A small lid on the side of a robot's forearm gives access to a belt pulley, and this part keeps spray and dust out of the joint. The lid is a 2 mm sheet of 64 × 76 mm with 7 mm corners; centred under it, the casting has a 50 × 50 mm window with 12 mm corners and four M4 threads at ±20 mm across and ±32 mm along. Fitters open it whenever the belt is changed, and 120 are needed a year.

Four screws on a 2 mm lid press hard only near the screws, and along the sides they stand 64 mm apart. Solid rubber would bow the lid there, so I choose soft closed-cell foam. It is 1.5 mm thick as cut and closes to 1 mm under light pressure.

The outline matches the lid and the opening matches the window. That leaves a band of 7 mm at the sides and 13 mm at the ends, where the screws pass through 4.5 mm holes. Between each hole and the window's rounded corner 6 mm of foam remain, enough to seal past each screw.

It is laser cut from sheet, without a tool, and is cheap to replace when the lid has been off.

The model, in build123d:

```python
"""Belt lid gasket."""

from build123d import *

CUT = Mode.SUBTRACT
GASKET_SHEET = 1.5
CLEAR = {4: 4.5, 5: 5.5, 6: 6.6, 8: 9, 10: 11, 12: 13.5}


def rounded_outline(plane, w, h, r):
    flat = Wire.make_rect(w, h)
    return plane * flat.fillet_2d(min(r, min(w, h) / 2 - 0.01), flat.vertices())


BELT_LID_W = 64
BELT_LID_H = 76
BELT_WINDOW_W = 50
BELT_WINDOW_R = 12
BELT_LID_SCREWS = [(u, v) for u in (-20, 20) for v in (-32, 32)]


def drilled_sheet(outline, thickness, *cut_outs):
    with BuildPart() as sheet:
        with BuildSketch():
            add(outline)
            for cut_out in cut_outs:
                add(cut_out, mode=CUT)
        extrude(amount=thickness)
    return sheet.part


def discs(points, d):
    return [Face(Wire.make_circle(d / 2, Plane((u, v, 0)))) for u, v in points]


def pad(w, h, r, at=(0, 0)):
    return Face(rounded_outline(Plane((*at, 0)), w, h, r))


def belt_lid(thickness, *cut_outs):
    return drilled_sheet(pad(BELT_LID_W, BELT_LID_H, 7), thickness, discs(BELT_LID_SCREWS, CLEAR[4]), *cut_outs)


result = belt_lid(GASKET_SHEET, pad(BELT_WINDOW_W, BELT_WINDOW_W, BELT_WINDOW_R))
```
